Inside a rover's hull this piece carries 6.5 kg of drive electronics and passes their heat to fan-driven air. It slides in along x between posts 404 mm apart, onto two welded ledges along x whose upright flanges stand 394 mm apart; hull panels limit its length to 683 mm. M6 bolts meet the ledges at (±320, ±179) from its centre, give or take 1 mm. Each unit has two M4 screws spaced along x: 128 mm apart at (±240, ±138); 68 at (−115, 150) and (115, −150); 108 at (0, ±135); 138 at (18, 46); 204 at (−170, 46); 140 at (−10, −46); 94 at (115, 140); 72 at (−235, −46) and (−140, −46); 172 at (189, 0). Battery cables rise through grommets for 36 mm holes at (±306, 0). Yearly need: three.

Heat decides the material: 4 mm aluminium sheet spreads it from the amplifiers over the whole shelf, and the surface is left bare. The same thickness gives an M4 thread more than five turns, so the thirty unit screws need no nuts that nobody could reach once the shelf is in.

The blank is cut by laser and folded up along both long sides. The 36 mm lips stiffen it while it is carried and slid in fully loaded. Outside the lips it is 390 mm wide, which leaves 2 mm to each ledge flange and 7 mm to each post. At 676 mm long it stays inside the hull panels.

The ledges belong to a weldment, so the four M6 bolts pass through 8 mm holes, which allow 1 mm of error each way. The edges of these holes lie only 3 mm from the start of the bends, where folding would pull them out of round, so they are left out of the blank and drilled from below once the lips are up. Two 36 mm holes near the ends take the grommets for the battery cables.

The model, in build123d:

```python
"""Shelf. Carries the drive electrics and spreads their heat into the fans' air."""

import math
from collections import namedtuple
from build123d import *

BOTH = (1, -1)
HULL_Y = 232
HULL_TUBE = 30
GROMMET_HOLE = 36
TRAY_T = 2
TRAY_Y = HULL_Y - HULL_TUBE
BAY_Y = TRAY_Y - TRAY_T
SHELF_T = 4
SHELF_L = 676
SHELF_LIP = 36
SHELF_PLAY = 2
LEDGE_T = 3
SHELF_SCREW = (320, 179)
SHELF_HOLE = 8
SHELF_GROMMET_X = 306
SHELF_Y = BAY_Y - LEDGE_T - SHELF_PLAY
BOOT = (20, 16)
EAR = 12
SOCKET = (12, 8)
POWER_SOCKET = (20, 12)
POWER_GLAND = (24, 18)
Case = namedtuple("Case", "length width height sockets rows screw fins plug", defaults=[SOCKET])
CASES = {
    "Drive amplifier": Case(140, 90, 35, 4, 1, 4, True, POWER_SOCKET), "Jack amplifier": Case(80, 60, 25, 3, 1, 4, False), "Axle controller": Case(120, 70, 30, 3, 2, 4, False),
    "Converter 24 V": Case(150, 90, 38, 2, 1, 4, True, POWER_SOCKET), "Converter 12 V": Case(150, 90, 38, 2, 1, 4, True, POWER_SOCKET),
    "Contactor": Case(84, 58, 50, 2, 1, 4, False, BOOT), "Fuse box": Case(216, 90, 45, 6, 2, 4, False, POWER_GLAND), "Drive fuse box": Case(152, 90, 45, 4, 2, 4, False, POWER_GLAND),
    "Branch fuse box": Case(106, 70, 36, 3, 2, 4, False, POWER_SOCKET), "Stop box": Case(184, 120, 52, 0, 0, 4, False),
    "Computer": Case(300, 210, 165, 8, 1, 4, True), "Camera computer": Case(240, 200, 210, 3, 1, 4, True), "Payload supply": Case(220, 200, 160, 10, 1, 4, True),
    "Inverter": Case(280, 130, 135, 2, 1, 4, True), "Position receiver": Case(150, 110, 120, 2, 1, 4, False), "Patch box": Case(200, 120, 150, 7, 1, 4, False),
    "Charger": Case(140, 100, 115, 2, 1, 4, True), "Radio": Case(170, 110, 60, 2, 1, 3, False), "Network switch": Case(180, 110, 30, 6, 1, 3, False),
    "Head controller": Case(110, 60, 36, 3, 2, 4, False), "Attitude sensor": Case(90, 38, 30, 1, 1, 3, False), "Stop receiver": Case(150, 30, 26, 1, 1, 3, False)}
ON_SHELF = {
    "Drive amplifier": [(240, 138), (-240, 138), (-240, -138), (240, -138)], "Jack amplifier": [(-115, 150), (115, -150)], "Axle controller": [(0, 135), (0, -135)],
    "Converter 24 V": [(18, 46)], "Fuse box": [(-170, 46)], "Contactor": [(-235, -46), (-140, -46)], "Drive fuse box": [(-10, -46)], "Branch fuse box": [(115, 140)], "Stop box": [(189, 0)]}
Z = Vector(0, 0, 1)
BASE = (Align.CENTER, Align.CENTER, Align.MIN)
CUT = Mode.SUBTRACT


def sin(degrees):
    return math.sin(math.radians(degrees))


def cos(degrees):
    return math.cos(math.radians(degrees))


def circle_of(count, pcd, start=0):
    return [(pcd / 2 * cos(start + 360 * k / count), pcd / 2 * sin(start + 360 * k / count)) for k in range(count)]


def corners_of(across, along):
    return [(x * across / 2, y * along / 2) for x in BOTH for y in BOTH]


def boss(d, length, way, *starts, mode=Mode.ADD):
    """Round bosses that grow from the given points."""
    with Locations(*[Plane(start, z_dir=way) for start in starts]):
        Cylinder(d / 2, length, align=BASE, mode=mode)


def holes(d, depth, way, *mouths):
    boss(d, depth, way, *mouths, mode=CUT)


def bent_section(plane, corners, t, r=None):
    """Section of bent sheet: the corners follow one face, the metal lies to their left, r is the inside radius."""
    r, face = r or t, [Vector(c) for c in corners]
    left = [Z.cross((b - a).normalized()) for a, b in zip(face, face[1:])]
    back = [p + (a + b) * (t / (1 + a.dot(b))) for p, a, b in zip(face, [left[0], *left], [*left, left[-1]])]
    with BuildSketch(plane) as section:
        Polygon(*face, *back[::-1], align=None)
        for p, q, a, b in zip(face[1:-1], back[1:-1], left, left[1:]):
            inner, outer = (q, p) if a.cross(b).Z > 0 else (p, q)
            fillet(section.vertices().sort_by_distance(inner)[0], r)
            fillet(section.vertices().sort_by_distance(outer)[0], r + t)
    return section.sketch


def case_holes(name, at=(0, 0)):
    return [(at[0] + side * (CASES[name].length - EAR) / 2, at[1]) for side in BOTH]


SHELF_SCREWS, SHELF_GROMMETS = corners_of(2 * SHELF_SCREW[0], 2 * SHELF_SCREW[1]), circle_of(2, 2 * SHELF_GROMMET_X)

with BuildPart() as shelf:
    extrude(bent_section(Plane.YZ, [(-SHELF_Y, SHELF_LIP), (-SHELF_Y, 0), (SHELF_Y, 0), (SHELF_Y, SHELF_LIP)], SHELF_T, 5), SHELF_L / 2, both=True)
    holes(SHELF_HOLE, SHELF_T, Z, *SHELF_SCREWS)  # wide, for the weldment's scatter
    holes(GROMMET_HOLE, SHELF_T, Z, *SHELF_GROMMETS)
    holes(4, SHELF_T, Z, *[hole for name, spots in ON_SHELF.items() for at in spots for hole in case_holes(name, at)])

result = shelf.part
```
